We need the junction of a gas distributor just inside the mouth of a plasma chamber. One tube arrives from the rear; two leave left and right and blow gas across the mouth. All are 316, 6 mm outside and 4 inside, and meet at right angles in one point, which is the datum.

The junction also holds the front of the distributor. A threaded pad hangs from the roof: its face is 5 above the datum, and its two M3 threads are 9 to each side, 15 behind. The distributor must unscrew from below, through the mouth.

The shut door is 11 in front. A shelf slides past with its top 14.5 below. Flow is up to 500 sccm in all, in oxygen plasma and vacuum. 200 a year.

The tubes are 316 and must be joined without trapped gas or grease, so the tee is 316 too and the tubes are brazed into it. I saw it from 25 x 10 flat bar, 30 long, and mill the rest.

The 10 mm height puts the top face on the pad, 5 above the axes, and leaves 9.5 over the passing shelf. The depth of 25 comes from the pad: the block runs from 5 in front of the axes to 20 behind, and so carries its own screws at 15.

Each tube enters a socket 6.1 wide and 6 deep, which centres it for brazing. With 0.1 of play it can still turn, and lean by 1 in 60, so a jig holds all three tubes square. A 4 mm bore runs across and a 3.5 mm one joins it from the rear.

The two 3.4 holes are counterbored 6 x 3.3 from below, which sinks the M3 heads. About 3.2 mm of metal stays between a counterbore and the feed socket. The front edges are chamfered by 1.

The part in build123d (millimetres):

```python
"""Gas tee. The tubes' axes meet at the origin. The arms' axis is x, y points up, and the feed tube comes from -z, the rear."""

from build123d import *

GAS_TUBE_D = 6
GAS_TUBE_WALL = 1
GAS_SOCKET = 6
TEE_W, TEE_H, TEE_CHAMFER = 30, 10, 1
TEE_D = 25  # it reaches back under the whole pad
GAS_BORE, GAS_SOCKET_D = GAS_TUBE_D - 2 * GAS_TUBE_WALL, GAS_TUBE_D + 0.1
TEE_PAD_D = 10
TEE_SCREW_PITCH = 18
TEE_COUNTERBORE = (6, 3.3)
TEE_BRANCH = 3.5
CLEAR = {3: 3.4, 4: 4.5, 5: 5.5, 6: 6.6}
CUT = Mode.SUBTRACT
BELOW = (Align.CENTER, Align.CENTER, Align.MAX)
TO_FRONT = Rot(90, 0, 0)
FLIP = Rot(0, 180, 0)


def block(x0, x1, y0, y1, z0, z1, mode=Mode.ADD):
    with Locations((min(x0, x1), min(y0, y1), min(z0, z1))):
        Box(abs(x1 - x0), abs(y1 - y0), abs(z1 - z0), align=Align.MIN, mode=mode)


def bore(places, d, depth):
    """Flat-bottomed holes, each down from its place."""
    with Locations(*places):
        Cylinder(d / 2, depth, align=BELOW, mode=CUT)


def grid(frame, x_pitch, y_pitch, x_count, y_count):
    return [frame * place for place in GridLocations(x_pitch, y_pitch, x_count, y_count).local_locations]


def within(frames, places):
    return [frame * place for frame in frames for place in places]


TEE_SOCKETS = [*[Pos(side * TEE_W / 2, 0) * Rot(0, side * 90, 0) for side in (-1, 1)], Pos(0, 0, TEE_H / 2 - TEE_D) * FLIP]
TEE_SEAT = Pos(0, TEE_H / 2, (TEE_H + TEE_PAD_D) / 2 - TEE_D) * TO_FRONT  # where it lies on its pad; z points down
TEE_SCREWS = grid(Pos(), TEE_SCREW_PITCH, 0, 2, 1)
TEE_HOLES = within([TEE_SEAT * Pos(0, 0, TEE_H)], TEE_SCREWS)

front = TEE_H / 2
with BuildPart() as part:
    block(-TEE_W / 2, TEE_W / 2, -TEE_H / 2, TEE_H / 2, front - TEE_D, front)
    chamfer(part.edges().filter_by(Axis.X).group_by(Axis.Z)[-1], TEE_CHAMFER)
    bore(TEE_SOCKETS[:1], GAS_BORE, TEE_W)
    bore(TEE_SOCKETS[2:], TEE_BRANCH, TEE_D - front)
    bore(TEE_SOCKETS, GAS_SOCKET_D, GAS_SOCKET)
    bore(TEE_HOLES, CLEAR[3], TEE_H)
    bore(TEE_HOLES, *TEE_COUNTERBORE)

result = part.part
```
